A model car's front plate sits on two rubber grommets, and each grommet needs a metal part through it to hold it to the floor. That makes 2,000 a year.

Heights are from the floor's top face. The grommet has a 3 mm bore, is 8 mm across and stands 4.5 mm high when free. However hard the owner tightens, its lips should be squeezed by 0.4 mm in total and no more. An M2 screw comes up through the floor and stands 4.5 mm above it. The part has to be held from above meanwhile.

A 4 mm thick steering link crosses 6 mm from the axis of one of them, and a tray hangs 11 mm above the other.

The shank does the limiting. It is 4.1 mm long and stands on the floor, so the 4.5 mm grommet is squeezed by 0.4 mm and the screw then pulls metal against metal.

Above it a hexagon, 5 mm across flats and 1.8 mm high, presses on the rubber and takes a spanner. A 4.4 mm crown, 0.7 mm high, finishes the top. The M2 thread runs right through the 6.6 mm length.

I turn it from 5 mm hexagon bar in 7075-T6 aluminium and anodise it.

The thin spot is forced by the grommet: a 3 mm shank round an M2 thread has a 0.5 mm wall. Its section is 3.9 mm², which in 6061, at about 240 MPa, would bear only some 900 N. The kit's M2 steel screw, class 10.9, has a stress area of 2.07 mm² and yields at about 1,900 N, so a heavy-handed owner could crush a 6061 shank and squeeze the grommet by more than 0.4 mm. That is why the bar is 7075-T6, which at about 480 MPa bears some 1,900 N. Tightening also twists the screw, so it yields first, at about 1,600 N.

The model, in CadQuery:

```python
"""Sleeve, in 7075-T6: a 6061 shank would crush before the screw yields."""

import math

import cadquery as cq

M2 = 2
TIP_CHAMFER = 0.25
GROMMET_BORE = 3
SLEEVE_L = 4.1
SLEEVE_AF = 5
SLEEVE_HEX = 1.8
SLEEVE_CROWN_D = 4.4
SLEEVE_CROWN = 0.7
SLEEVE_H = SLEEVE_L + SLEEVE_HEX + SLEEVE_CROWN

hexagon = (
    cq.Workplane("XY", origin=(0, 0, SLEEVE_L))
    .polygon(6, SLEEVE_AF / math.cos(math.pi / 6))
    .extrude(SLEEVE_HEX)
)
crown = (
    cq.Workplane("XY", origin=(0, 0, SLEEVE_L))
    .circle(SLEEVE_CROWN_D / 2)
    .extrude(SLEEVE_H - SLEEVE_L)
    .faces(">Z")
    .edges()
    .chamfer(TIP_CHAMFER)
)

result = (
    cq.Workplane("XY")
    .circle(GROMMET_BORE / 2)
    .extrude(SLEEVE_L)
    .union(hexagon)
    .union(crown)
    .faces(">Z")
    .workplane()
    .hole(M2)
)
```
